Below the rack bay of a laboratory machine, the front of the sheet metal base shows raw edges. A cover is wanted. Measure right from the bay's left wall, up from the bench, and back from the front edges of the side walls, in mm.
- Side walls: outer faces at 0 and 278. Each has an inward ledge 18 wide, its top at 98 up. At the front the left one starts at 16 up; the right one turns under at a radius of 16, down to 8 up.
- Base: an upright flange 6 back, with 4 mm screw holes at 48 and 230 right, 40 and 75 up, reached from behind.
- Left of 0 stands another cover, so nothing may project there.
- Two tube racks slide out over the top, undersides at 97 up, between 29 and 242 right. A full rack let down on the edge puts 30 N on it.
- At most 10 may project forward.
- No screws visible from the front; solvent drips and ethanol wiping.
- Quantity: 1,000 a year.

A shallow moulded shell hides the edges and carries its own screw bosses. I chose PP because drips from the racks land here, and acetone would mark ABS.

The shell is 279 x 95 mm and 10 mm deep, with 2.5 mm walls. It laps 1 mm past the right wall and stops level with the left one, where the next cover begins. Its upper edge is at 100 mm at both ends, to cover the ledges, and drops to 95 mm between. Racks therefore pass 2 mm above it. The lower right corner is rounded to 17 mm, to go round the right wall's turn. At the lower left, that radius would leave up to 1.1 mm of the left wall's edge bare between 16 and 22 mm up. That corner is therefore rounded to 10 mm, which makes the shell's side straight from 15 mm up.

Four bosses reach 6 mm behind the shell to the base's flange, and tapping screws enter them from behind, so the front stays plain. A full rack's 30 N lies nearer one pair, which takes about 25 N: 12.5 x 13.5 mm = 169 N mm on each boss over 27 mm³, about 6 N/mm².

The front edges are rounded to 3 mm for hands. The gate is at the lower edge, out of sight. A panel 0.4 mm deep is sunk into the front.

The model, in build123d:

```python
"""Fascia.

The part's X is right, from 98 mm right of the bay's left wall; its Y is up from the bench;
its Z is forward from the front edges of the side walls.
The constants and FASCIA_SCREWS have the same X, but Y back from the shell's front and Z up.
"""

from build123d import *

T = 2
WALL, DRAFT = 2.5, 0.7
SIDE = 180
UNDER = 8
FASCIA_Y = 10
BASE_Y = 16
LEDGE_Z = 98
TOWER_X = -98
BED_Z = 94
UP = (0, 0, 1)
DOWN = (0, 0, -1)
RIGHT = (1, 0, 0)
AFT = (0, 1, 0)
CUT = Mode.SUBTRACT


def at(x, y, z, way=UP):
    """A place whose z axis points along way."""
    return Plane((x, y, z), x_dir=AFT if way[0] else RIGHT, z_dir=way).location


FASCIA_SCREWS = [at(x, BASE_Y + T, z, AFT) for x in (-50, 132) for z in (40, 75)]


def prism(plane, corners, amount, taper=0, mode=Mode.ADD):
    """Extrudes an outline; a corner's third number is its radius."""
    with BuildSketch(plane) as outline:
        Polygon(*[corner[:2] for corner in corners], align=None)
        for x, y, r in [corner for corner in corners if len(corner) == 3 and corner[2]]:
            fillet(outline.vertices().sort_by_distance((x, y, 0))[0], r)
    return extrude(outline.sketch, amount, taper=taper, mode=mode)


def oblong(x0, x1, y0, y1, r=0):
    return [(x0, y0, r), (x1, y0, r), (x1, y1, r), (x0, y1, r)]


def pad(corners, z0, z1, mode=Mode.ADD, taper=DRAFT):
    """A drafted prism that narrows from z0 to z1."""
    way = 1 if z1 > z0 else -1
    return prism(Plane((0, 0, z0), RIGHT, (0, 0, way)), [(c[0], way * c[1], *c[2:]) for c in corners], abs(z1 - z0), taper, mode)


def hollow(corners, z0, z1):
    """A drafted pocket from z0 to a rounded floor at z1."""
    with BuildPart() as pocket:
        pad(corners, z0, z1)
        fillet(pocket.faces().sort_by(Axis.Z)[-1 if z1 > z0 else 0].edges(), 1)
    add(pocket.part, mode=CUT)


def screw_bosses(places, height, depth):
    """Moulded bosses that end at the places, with drafted pilot holes for the tapping screws."""
    with Locations(*places):
        Cone(3.3 + height / 70, 3.3, height, align=(Align.CENTER, Align.CENTER, Align.MAX))
        Cone(1.4 - depth / 100, 1.4, depth, align=(Align.CENTER, Align.CENTER, Align.MAX), mode=CUT)


def fascia_outline(inset):  # its lower left corner is tighter, to cover the left wall's edge
    x0, x1, low, high, lip = TOWER_X + inset, SIDE + 1 - inset, UNDER - 3 + inset, LEDGE_Z + 2 - inset, BED_Z + 1 - inset
    ears = [(162 + inset, high, 4 - inset), (156 + inset, lip, 4), (-73 - inset, lip, 4), (-79 - inset, high, 4 - inset)]
    return [(x0, low, 10 - inset), (x1, low, 17 - inset), (x1, high, 7 - inset), *ears, (x0, high, 7 - inset)]


with BuildPart() as part:
    pad(fascia_outline(0), 0, FASCIA_Y)
    fillet(part.faces().sort_by(Axis.Z)[-1].edges(), 3)
    hollow(fascia_outline(WALL), 0, FASCIA_Y - WALL)
    pad(oblong(-88, 171, 11, 37, 8), FASCIA_Y, FASCIA_Y - 0.4, CUT)
    screw_bosses([at(s.position.X, s.position.Z, FASCIA_Y - BASE_Y, DOWN) for s in FASCIA_SCREWS], BASE_Y - WALL, BASE_Y - WALL)

result = part.part
```
